A drone's arms and antenna booms are 20 mm tubes, each held at two places between a lower and an upper clamp half; this part is the lower half, standing on a 2 mm plate. Measured from the tube's axis, the plate's top lies 16 mm below, and the upper half starts 0.5 mm above and has two M3 threads 13.5 mm to either side. The plate has 3.4 mm holes under those threads and a 3.2 mm hole midway, which is to fix the part's place before anything is tightened. Rotor thrust presses the tube down with up to 650 N, electronics stand 23 mm from the tube's centre line on either side, and 400 are needed a year for dry outdoor use.

The part has to seat a tube exactly, pass two bolts and find its own place on the plate. I mill it from 6061-T6, 34 mm wide, 8 mm along the tube and 15.5 mm high. The load is light: 650 N over 20 x 8 mm is 4 MPa.

The top stops 0.5 mm short of the tube's axis. With the upper half it leaves a 1 mm gap, so the bolts squeeze the tube and not the two halves. The bolt holes are 3.2 mm, with 1.9 mm of metal on each side, towards the bore and towards the end.

A blind hole in the underside takes a 3 mm dowel that enters the plate's middle hole. It is reamed to 2.98 mm for 4 mm, which sets how deep the dowel is pressed. Before that, a flat-bottomed 2.8 mm drill runs to 4.7 mm, which gives the reamer room and leaves 1.3 mm under the tube. A common drill, as deep at full width, would leave only 0.5 mm under its point.

The part in build123d (millimetres):

```python
"""Root clamp, drawn upside down: the tube's axis is the z axis, and the plate's top lies at y = 16."""

from build123d import *

M3_CLOSE = 3.2
PRESS = 0.02
TUBE_D = 20
CLAMP_W, CLAMP_T, CLAMP_PITCH, CLAMP_GAP = 34, 8, 27, 1
ROOT_H = 16  # tube axis to centre plate
PIN_D = 3
PILOT_DEPTH = 4
PILOT_DRILL = (2.8, 4.7)
HANG = (Align.CENTER, Align.CENTER, Align.MAX)


def pilot_hole():
    """A blind, reamed hole for a dowel, which is pressed down to the end of the reaming."""
    Cylinder((PIN_D - PRESS) / 2, PILOT_DEPTH, align=HANG, mode=Mode.SUBTRACT)
    Cylinder(PILOT_DRILL[0] / 2, PILOT_DRILL[1], align=HANG, mode=Mode.SUBTRACT)


width = CLAMP_W
height = ROOT_H
thickness = CLAMP_T
pitch = CLAMP_PITCH
hole = M3_CLOSE
pinned = False
piloted = True

with BuildPart() as half:
    with BuildSketch():
        with Locations((0, (height + CLAMP_GAP / 2) / 2)):
            RectangleRounded(width, height - CLAMP_GAP / 2, 1)
        Circle(TUBE_D / 2, mode=Mode.SUBTRACT)
    extrude(amount=thickness / 2, both=True)
    with Locations(Plane.ZX.offset(height)):
        with GridLocations(0, pitch, 1, 2):
            Hole(hole / 2)
        if pinned:
            Hole((PIN_D - PRESS) / 2)
        if piloted:
            pilot_hole()

result = half.part
```
